A robot drives up to its dock and charges through two of these, one for each pole, at 29.4 V and 5 A. That makes 600 a year.

Datum: a flat round seat in the robot's plastic skirt, 42 mm across, about 1 mm below the skin.
- The seat has a 6.6 mm hole in its middle. The plastic and its curve behind take up 2.2 mm.
- The dock's sprung strip slides onto the contact from outside and may arrive up to 15 mm off its middle in any direction. It needs a surface at least 4 mm proud of the skin.
- The second contact is 53 mm away, centre to centre, and must not be bridged.
- Behind the skirt, a lead ends in a ring terminal for M6, 0.8 mm thick. Tightening it must not load the plastic.
- Thousands of dockings, with cleaning agents about.

The strip may be 15 mm off, so the contact needs a flat face of more than 30 mm. A 40 mm head with its edge rounded to 1.5 mm leaves 37 mm flat, and the rounding lets the strip slide on. The head is 6 mm high, which puts it 5 mm proud. Over 13 mm remain to the other pole.

The stem is M6. A washer and nut clamp the skirt, and a second nut clamps the terminal against the first, so the plastic isn't squeezed by it. That adds up to 2.2 + 1.6 + 5.2 + 0.8 + 3 = 12.8 mm, and the stem is 16 long.

Head and stem are both round, so the part is turned in one piece from free-cutting brass, which conducts well. Nickel plating keeps the face from tarnishing.

CAD program (CadQuery, mm):

```python
"""Charging contact."""

import cadquery as cq

CONTACT = (40, 6, 16)  # head diameter, head length, M6 stem; the dock's sprung strip may land up to 15 off the middle
CONTACT_ROUND = 1.5
LEAD_IN = 0.8  # chamfer on turned ends

head, length, stem = CONTACT
result = (
    cq.Workplane("XY")
    .circle(head / 2)
    .extrude(length)
    .faces(">Z")
    .edges()
    .fillet(CONTACT_ROUND)
    .union(cq.Workplane("XY").circle(3).extrude(-stem))
    .faces("<Z")
    .edges()
    .chamfer(LEAD_IN)
)
```
